A grapple's ram works at 320 bar in a 125 mm bore, pushing with 393 kN and pulling with 270 kN, and it needs a piston; 40 a year. The rod ends in an M48 × 2 thread with 36 mm of full thread, behind which a 67 mm shoulder takes the push. The piston must travel at least 150 mm between end stops 212 mm apart. It reaches the stop at the barrel's closed end at 150 mm/s with heavy jaws behind it, and has to slow down by itself. The oil port there is a 13 mm hole, its centre 17 mm from the stop, and no seal may cross it. The piston must not unscrew in service.

The piston is 59 mm long, which leaves 153 mm of travel. It is turned from C45, with grooves and thread cut in one holding so that they run true.

- **Cushion:** a plain skirt of 124.6 mm leads the seal. Over the last 20 mm it slides across the port and closes it step by step. For the last 6.5 mm the port is fully covered, and the oil must squeeze through 0.2 mm round the skirt. The seal's groove starts 30 mm from the front, so it stops 6.5 mm short of the port.
- **Nose:** a raised face of 100 mm meets the stop. Oil can act on the ring outside it when the piston sets off again.
- **Guiding:** a 10 mm wear ring behind the seal keeps metal off the bore.
- **Thread:** the pull gives 270,000 / (π × 47 × 36 / 2) = about 100 MPa of shear. The hole is blind, so there is no leak path along the rod.
- **Locking:** two 8 mm holes take a pin spanner. An M8 set screw goes in through the wear ring's groove, and the ring then covers it.

The part in build123d (millimetres):

```python
"""Piston."""

import math
from build123d import *

BORE = 125
PISTON_L, PISTON_D, PISTON_NOSE = 59, 124.6, (100, 3)  # its skirt covers the port over the last 20 mm, and cushions the opening jaws
PISTON_THREAD = 48
PISTON_RELIEF = (49, 12, 5)
PISTON_OUTSIDE = [(PISTON_NOSE[0] - 2, 0), (PISTON_NOSE[0], 1), PISTON_NOSE, (PISTON_D - 2, PISTON_NOSE[1]), (PISTON_D, PISTON_NOSE[1] + 1), (PISTON_D, PISTON_L - 1), (PISTON_D - 2, PISTON_L)]
PISTON_SEAL, WEAR_RING = (110, 30, 8), (120, 43, 10)  # grooves: diameter, start, width
SPANNER_HOLE = (8, 6)
PISTON_SPANNER_R = 38
LOCK_THREAD = 8
PISTON_LOCK = (WEAR_RING[1] + WEAR_RING[2] / 2, 30)


def half_section(outside, inside=None):
    """Half of a turned piece's section, from (diameter, z) points."""
    inside = inside or [(0, outside[0][1]), (0, outside[-1][1])]
    with BuildSketch(Plane.XZ, mode=Mode.PRIVATE) as section:
        Polygon(*[(d / 2, z) for d, z in (*outside, *reversed(inside))], align=None)
    return section.sketch


def ring_section(d0, d1, start, width):
    return half_section([(max(d0, d1), start), (max(d0, d1), start + width)], [(min(d0, d1), start), (min(d0, d1), start + width)])


def drilling(at, way, d, depth, point=True):
    """What a drill takes: d across, depth at full size, with a 118 degree point."""
    tip = d / 2 / math.tan(math.radians(59)) if point else 0
    return Plane(at, z_dir=way).location * Solid.revolve(half_section([(d, 0), (d, depth)], [(0, 0), (0, depth + tip)]).face(), 360, Axis.Z)


def bore(*sizes, point=True):
    add(drilling(*sizes, point), mode=Mode.SUBTRACT)


floor = PISTON_RELIEF[1]
with BuildPart() as piston:
    revolve(half_section(PISTON_OUTSIDE, [(0, 0), (0, floor), (PISTON_THREAD, floor), (PISTON_THREAD, PISTON_L - 1), (PISTON_THREAD + 2, PISTON_L)]), Axis.Z)
    revolve(ring_section(PISTON_THREAD - 1, *PISTON_RELIEF), Axis.Z, mode=Mode.SUBTRACT)
    for groove in (PISTON_SEAL, WEAR_RING):
        revolve(ring_section(BORE, *groove), Axis.Z, mode=Mode.SUBTRACT)
    for side in (-1, 1):
        bore((side * PISTON_SPANNER_R, 0, 0), (0, 0, 1), *SPANNER_HOLE)
    bore((BORE / 2, 0, PISTON_LOCK[0]), (-1, 0, 0), LOCK_THREAD, (BORE - PISTON_THREAD) / 2 + 1)

result = piston.part
```
